- Sits under the heads of two M5 cap screws that lock a belt clamp to an aluminium slider.
- The slider's flank has two slots, each 12 × 6.6 mm, 26 mm apart between centres and in line.
- The screws pass through the slots into a thread that begins 21 mm below the flank. They are 35 mm long with 8.5 mm heads.
- With the clamp's setting, both screws shift together up to 3 mm either way along the slots.
- Each screw is drawn to 7 kN.
- Carton dust should not get in through the slots.
- Room, from the middle between the slots: 25 mm to the slider's end, 10 mm down to the sensors, 11 mm up.
- 800 a year, for two in each axis.

An M5 head over a 6.6 mm slot touches only two slivers, 7 mm² together. 7 kN on that is 1,000 MPa, and the aluminium would crush. A steel plate under both heads spreads the load. At 2.66 mm thick it carries it about 2 mm past the head's edge, to a circle of 8.5 + 1.6 × 2.66 = 12.8 mm. Within the plate's width and less the slot, that is about 50 mm² a screw, or some 140 MPa on average. The slider's 6063-T6 typically yields at about 215 MPa, so it holds.

The outline is 44 × 11 mm with 2 mm corners. The width gives 2.2 mm of bearing on either side of the slot. The length covers both slots wherever the screws stand within their 3 mm, but at the full 3 mm the plate's end is only level with a slot's end, and the play in the plate's holes, 0.25 mm either way, could bare that much. There the plate is pushed back toward the middle between the slots before the screws are drawn. It then laps the slot's end by 0.25 mm, so dust stays out too.

Two 5.5 mm holes at 26 mm make the plate travel with the screws. It is laser cut from 2.66 mm DC01 sheet and zinc plated, with no other work. That thickness leaves 11.3 mm of the screw in the clamp's thread, more than twice its diameter.

CAD program (build123d, mm):

```python
"""Lock plate. Spreads the lock screws' load over the slider's slots, and closes them."""

from build123d import *

CLEAR = {3: 3.4, 4: 4.5, 5: 5.5}  # clearance drills
LOCK_PITCH = 26
LOCK_PLATE, LOCK_PLATE_T, LOCK_PLATE_CORNER = (44, 11), 2.66, 2

with BuildPart() as plate:
    with BuildSketch():
        RectangleRounded(*LOCK_PLATE, LOCK_PLATE_CORNER)
        with GridLocations(LOCK_PITCH, 0, 2, 1):
            Circle(CLEAR[5] / 2, mode=Mode.SUBTRACT)
    extrude(amount=LOCK_PLATE_T)

result = plate.part
```
